The robot's camera head turns on a fixed spindle, and this part stands the spindle on the column. Heights are from the column's top.

Below, the column has a 60 mm hole and six M8 threads on a 162 mm circle. A wiring chamber, 58 mm across, hangs from the spindle through that hole. The spindle's round flange is 90 mm across; its underside must sit at height 18 and its top at 26, held by four M6 countersunk screws on a 74 mm circle. The turning head's ring, 186 mm across, sweeps round at height 28.

The head must lift off whole, with a spanner reaching the M8 screws under that ring. It weighs 40 kg, centred 200 mm up, and the robot brakes at 0.7 g. Outdoors, in rain and corrosive plant air. Sixty a year.

Braking tips the head with 40 x 9.81 x 0.7 x 0.2 m = 55 N m. On six screws at 162 mm the worst one sees 4 x 55 / (6 x 0.162) = 226 N, so access and fit shape the part more than strength.

A flange of 178 mm, only 8 mm thick, carries the M8 holes. That leaves 20 mm of height under the turning ring for screw heads and a spanner. Inside the screws a 140 mm neck rises to 26, 2 mm short of the ring.

The spindle drops into a 90 mm recess with its floor at height 18, which centres it and brings its top level with the neck. Four blind M6 threads, 10 mm deep, hold it. A 60 mm bore lets the chamber through.

It is turned from 304 bar and polished: corrosive air would creep under paint at the screw seats, and at 60 a year bar needs no tooling.

CAD program (build123d, mm):

```python
"""Head base."""

import math
from build123d import *

PITCH = {3: 0.5, 4: 0.7, 5: 0.8, 6: 1, 8: 1.25, 10: 1.5, 12: 1.75, 20: 2.5}
CLEAR = {3: 3.4, 4: 4.5, 5: 5.5, 6: 6.6, 8: 9, 10: 11}
BASE_D, BASE_T, NECK_D, BASE_H, BASE_CIRCLE = 178, 8, 140, 26, 162
UP = (0, 0, 1)
RIGHT = (1, 0, 0)
AHEAD = (0, 1, 0)
SPINDLE_Z = 18
SPINDLE_FLANGE = 90
SPINDLE_CIRCLE = 74
CUP_HOLE = 60


def facing(way, x=0, y=0, z=0):
    """A place whose z axis points that way."""
    return Location(Plane((x, y, z), x_dir=AHEAD if way[0] else RIGHT, z_dir=way))


def around(count, circle, z=0, start=0, way=UP):
    """Places on a bolt circle."""
    turns = [math.radians(start + 360 * k / count) for k in range(count)]
    return [facing(way, circle / 2 * math.cos(a), circle / 2 * math.sin(a), z) for a in turns]


def outline(plane, points):
    """A polygon; a third figure rounds that corner, or chamfers it if negative."""
    with BuildSketch(plane) as sketch:
        Polygon(*[p[:2] for p in points], align=None)
        for u, v, size in (p for p in points if len(p) > 2):
            corner = sketch.vertices().sort_by_distance((u, v, 0))[0]
            fillet(corner, size) if size > 0 else chamfer(corner, -size)
    return sketch.sketch


def section(*points):
    """Half the section of a round piece, as (diameter, z, corner)."""
    return outline(Plane.XZ, [(d / 2, *rest) for d, *rest in points])


class Drilled(BasePartObject):
    """A hole into the face at each place; a blind one ends in the drill's point."""

    def __init__(self, d, depth, blind=False):
        tip = depth + (0.3 * d if blind else 0)
        super().__init__(Solid.revolve(section((0, 1), (d, 1), (d, -depth), (0, -tip)).face(), 360, Axis.Z), mode=Mode.SUBTRACT)


class Tapped(BasePartObject):
    """A blind thread, drawn at its major diameter, with the tap drill's hole running on under it."""

    def __init__(self, m, depth):
        core, floor = round(m - PITCH[m], 1), depth + 2 * PITCH[m]
        super().__init__(Solid.revolve(section((0, 1), (m, 1), (m, -depth), (core, -depth), (core, -floor), (0, -floor - 0.3 * core)).face(), 360, Axis.Z), mode=Mode.SUBTRACT)


with BuildPart() as base:
    revolve(section((CUP_HOLE, 0), (BASE_D, 0, -0.5), (BASE_D, BASE_T, -1), (NECK_D, BASE_T), (NECK_D, BASE_H, -1), (SPINDLE_FLANGE, BASE_H, -0.5), (SPINDLE_FLANGE, SPINDLE_Z), (CUP_HOLE, SPINDLE_Z, -0.5)), Axis.Z)
    with Locations(*around(6, BASE_CIRCLE, BASE_T)):
        Drilled(CLEAR[8], BASE_T)
    with Locations(*around(4, SPINDLE_CIRCLE, SPINDLE_Z, 45)):
        Tapped(6, 10)

result = base.part
```
